Needed: the front end of a welded lift chassis, 40 a year. A pneumatic cylinder lies along the chassis, and the plate takes the thrust at its closed end.

All sizes count from the cylinder's axis, y sideways and z up.
- The chassis is a channel, open below, 226 mm wide, with its top at z 80.
- Two upright cheeks, 8 mm thick, meet the plate's rear face. Their inner faces are at y ±89, and they run from z −80 to 77.
- The cylinder's mount presses on the rear face through a shim 60 mm wide and 114 mm high. Two M10 bolts at z ±35 hold it from the front.
- The thrust reaches 4.7 kN at 6 bar.
- A sheet cover, 229 mm wide outside and reaching down to z −92, ends just behind the plate, which must hide its edge.

Thrust sets the thickness. If the plate takes all 4.7 kN, it bends between the cheeks: half the force, 74 mm from the middle of its half of the shim to the cheek, makes 174 Nm. The plate is 173.5 mm high, less two 11 mm bolt holes. At 8 mm the stress is 108 MPa, under half of S235's yield.

Its outline stands 1.5 mm past the cover at the sides and below: 232 mm wide, from z −93.5 to 80, so the cover's raw front edges disappear behind it, corners included. Corners are rounded by 4 mm below and 6 mm above. The cover's sides end in square corners at z −92 and 77, and with a plate flush with the cover their tips would show past the roundings by up to 1.7 mm below and 0.7 mm above. The extra 1.5 mm hides the tips: they lie 0.5 mm inside the roundings below and 0.6 mm above.

S235 welds easily to the channel and the cheeks. The piece is laser cut flat with its two holes, then welded in and coated with the chassis.

CAD program (CadQuery, mm):

```python
"""Front plate. Own x is the brief's y, and own y its z; own z runs forward from the rear face."""

import cadquery as cq

CLEAR = {4: 4.5, 5: 5.5, 6: 6.6, 8: 9, 10: 11, 12: 13, 16: 17}  # clearance holes
CHASSIS_W = 226
CHASSIS_TOP = 80
FRAME_T = 8
FRONT_BOLT = 35
COVER_T = 1.5
COVER_LOW = -92
COVER_LAP = 1.5  # the plate stands past the cover at the sides and below, to hide its square corners

width = CHASSIS_W + 2 * (COVER_T + COVER_LAP)
bottom = COVER_LOW - COVER_LAP

plate = (
    cq.Workplane("XY")
    .moveTo(0, (CHASSIS_TOP + bottom) / 2)
    .rect(width, CHASSIS_TOP - bottom)
    .extrude(FRAME_T)
    .edges("|Z and <Y")
    .fillet(4)
    .edges("|Z and >Y")
    .fillet(6)
    .faces(">Z")
    .workplane(origin=(0, 0, 0))
    .pushPoints([(0, -FRONT_BOLT), (0, FRONT_BOLT)])
    .hole(CLEAR[10])
)

result = plate
```
